- Lines a steel clamp jaw that holds a glass vessel by its neck, over a spirit flame. Each clamp has two jaws: 100,000 pads a year.
- Datum: the neck's axis, at the jaw's mid-height.
- Jaw: 1.5 mm sheet, inner radius 18.8 mm, 16 mm high. It wraps from 21 to 158 degrees round the neck, and the opposite jaw mirrors it.
- Glass neck: radius 16 mm, straying by up to 2 %. Above it is a lip of radius 19 mm, whose rounded underside (radius 3 mm) starts 8.5 mm above the datum.
- The jaw presses on the neck with about 35 N. A push on the vessel puts up to 50 N on the pad through the lip.
- The glass must never touch steel.
- Steam and hot glass at about 100 °C. The vessel is taken out and put back often.

The pad has to be soft enough to follow glass of uncertain size, and stay so at 100 °C in steam. EPDM of 50 Shore A does that and can be glued to the steel. It is compression moulded, parted behind the surfaces that touch the glass.

Three ridges run round the inside, 6.5 mm apart. Their crests stand at radius 15.7 mm, so a nominal neck squeezes them 0.3 mm. Each is 0.8 mm proud of the pad's face, and gives far more readily than a flat lining would.

Behind them the body is 2.3 mm thick and fills the jaw to 18.8 mm. Lips 0.8 mm thick lap 1.1 mm over the jaw's upper and lower edges. They locate the pad for gluing, and the upper one carries the glass lip, which stays about 1.5 mm from the steel.

The pad's full section covers 120 degrees and stops short of both ends of the jaw. At the clamp's mouth, the end at 158 degrees, this alone would leave the last 8 degrees of sheet bare, about 2.6 mm. Even with the jaws fully open that end stands only 4 mm clear of a centred neck's path, so a vessel put back a little askew would strike steel. The pad therefore runs on from 150 degrees as a skin 0.8 mm thick over the sheet's inside and edges, and round its end, as far as the outer face. A centred neck still passes the skin with 2.8 mm to spare, and one that strays meets rubber. The skin is the same above and below, so one pad fits both jaws.

The model, in FreeCAD:

```python
"""Jaw pad."""

import FreeCAD as App
import Part
from FreeCAD import Vector

MOULD_FILLET = 0.6
NECK_R = 16
JAW_T = 1.5  # pressed from sheet
COLLAR_R = 20.3
COLLAR_H = 16
PAD_R, PAD_W, PAD_LIP, PAD_ARC = 16.5, 3.4, 0.8, 120  # the liners lap over the collar's edges and carry the globe's lip
RIDGE_R, RIDGE_STEP, PAD_SQUEEZE = 1, 6.5, 0.3  # three ridges of 50 Shore A are the clamp's spring
COLLAR_TO = 158  # the sheet's end at the clamp's mouth
SKIN_T, SKIN_END = 0.8, 2.5  # a skin keeps the glass off that end; it runs 2.5 degrees past it, which is 0.8 mm

ORIGIN = Vector(0, 0, 0)
AXIS = Vector(0, 0, 1)


def sweep(wire, start, end):
    """Revolve a closed wire in the XZ plane about Z, from one angle to another."""
    solid = Part.Face(wire).revolve(ORIGIN, AXIS, end - start)
    return solid.rotated(ORIGIN, AXIS, start)


def rectangle(r_in, r_out, height):
    """A rectangle in the XZ plane, centred on z = 0."""
    z = height / 2
    return Part.makePolygon([
        Vector(r_in, 0, -z),
        Vector(r_in, 0, z),
        Vector(r_out, 0, z),
        Vector(r_out, 0, -z),
        Vector(r_in, 0, -z),
    ])


ridge_x = NECK_R - PAD_SQUEEZE + RIDGE_R
pad_from = 90 - PAD_ARC / 2

pad = sweep(rectangle(PAD_R, PAD_R + PAD_W, COLLAR_H + 2 * PAD_LIP), pad_from, pad_from + PAD_ARC)
pad = pad.makeFillet(MOULD_FILLET, [e for e in pad.Edges if isinstance(e.Curve, Part.Circle)])

ridges = []
for z in (-RIDGE_STEP, 0, RIDGE_STEP):
    circle = Part.makeCircle(RIDGE_R, Vector(ridge_x, 0, z), Vector(0, 1, 0))
    ridges.append(sweep(Part.Wire(circle), pad_from, pad_from + PAD_ARC))
pad = pad.fuse(ridges).removeSplitter()

skin_r = COLLAR_R - JAW_T - SKIN_T
skin_from = 90 + PAD_ARC / 2

skin = sweep(rectangle(skin_r, COLLAR_R, COLLAR_H + 2 * SKIN_T), skin_from, COLLAR_TO + SKIN_END)

# Only the inner corners are rounded; the outer ones cover the sheet's
inner_edges = [
    e for e in skin.Edges
    if isinstance(e.Curve, Part.Circle) and e.Curve.Radius < COLLAR_R - JAW_T
]
skin = skin.makeFillet(MOULD_FILLET, inner_edges)

# Room for the jaw's sheet, up to its end
sheet = sweep(rectangle(COLLAR_R - JAW_T, COLLAR_R + JAW_T, COLLAR_H), 0, COLLAR_TO)

result = pad.cut(sheet).fuse(skin.cut(sheet))
Part.show(result)
```
